- Insulates the live ribbon of a flat heater from the earthed aluminium sheath below it, and passes the heat on. Positions are from the heater's middle.
- The sheath's floor is 400 mm long, open at both ends, and flat over 95.4 mm between its side bends.
- Four M6 studs come through the floor at ±112 and ±32.5 mm. Their weld feet are 7.5 mm across and stand 0.2 mm above the floor. They sit on a steel wall that warms by 230 K.
- The ribbon and its tabs stay within ±192 mm lengthwise and ±40.1 mm across, and at least 9.3 mm from a stud's axis.
- Two live pole heads, 6.4 mm across, press on the layer at 188 and ±12 mm.
- 220 V; ribbon at up to 350 °C; up to 218 W through the layer, from 5.6 m of ribbon 2.1 mm wide.
- 15 heaters an oven, 500 ovens: 7,500 a year.

This layer needs high electric strength at 350 °C and little resistance to heat, which points to thin mica. At 0.5 mm the field is 220 / 0.5 = 440 V/mm, far below what mica sheet holds. The heat comes from a narrow ribbon, 5.6 m × 0.0021 m = 0.0118 m² in all. Without spreading sideways it costs about 218 W / 0.0118 m² × 0.0005 m / 0.3 W/mK = 31 K, and a thicker sheet would cost more in proportion.

The sheet is 400 × 95 mm, so it lies flat between the sheath's bends. That leaves at least 7 mm of mica beyond the live parts on every side. It has no holes at the poles, because their heads are live and rest on it.

The four stud holes are 9 mm, which clears the 7.5 mm weld feet by 0.75 mm all round. Each stud moves outward by 112 × 17×10⁻⁶ × 230 = 0.44 mm as the wall warms, less than that clearance. From a hole's edge to the ribbon there remain 9.3 − 4.5 = 4.8 mm.

The outline is flat and 7,500 a year are needed, so a steel-rule die cuts it in one stroke. The corners are R2.

CAD program (FreeCAD, mm):

```python
"""Sole mica."""

import FreeCAD as App
import Part
from FreeCAD import Vector

HEATER_L = 400
MICA_W = 95
MICA_T = 0.5
LAYER_R = 2
STUD_ALONG = 112
STUD_ACROSS = 32.5
STUD_HOLE = 9


def grid(width, height):
    """The four corners of a rectangle."""
    return [(a * width / 2, b * height / 2) for b in (-1, 1) for a in (-1, 1)]


HEATER_HOLES = grid(2 * STUD_ALONG, 2 * STUD_ACROSS)


def heater_layer(width, thickness):
    """One layer of the stack, with holes for the wall's studs."""
    layer = Part.makeBox(HEATER_L, width, thickness, Vector(-HEATER_L / 2, -width / 2, 0))
    corners = [e for e in layer.Edges if e.BoundBox.ZLength > thickness / 2]
    layer = layer.makeFillet(LAYER_R, corners)
    holes = [Part.makeCylinder(STUD_HOLE / 2, thickness + 2, Vector(x, y, -1)) for x, y in HEATER_HOLES]
    return layer.cut(holes)


result = heater_layer(MICA_W, MICA_T)
Part.show(result)
```
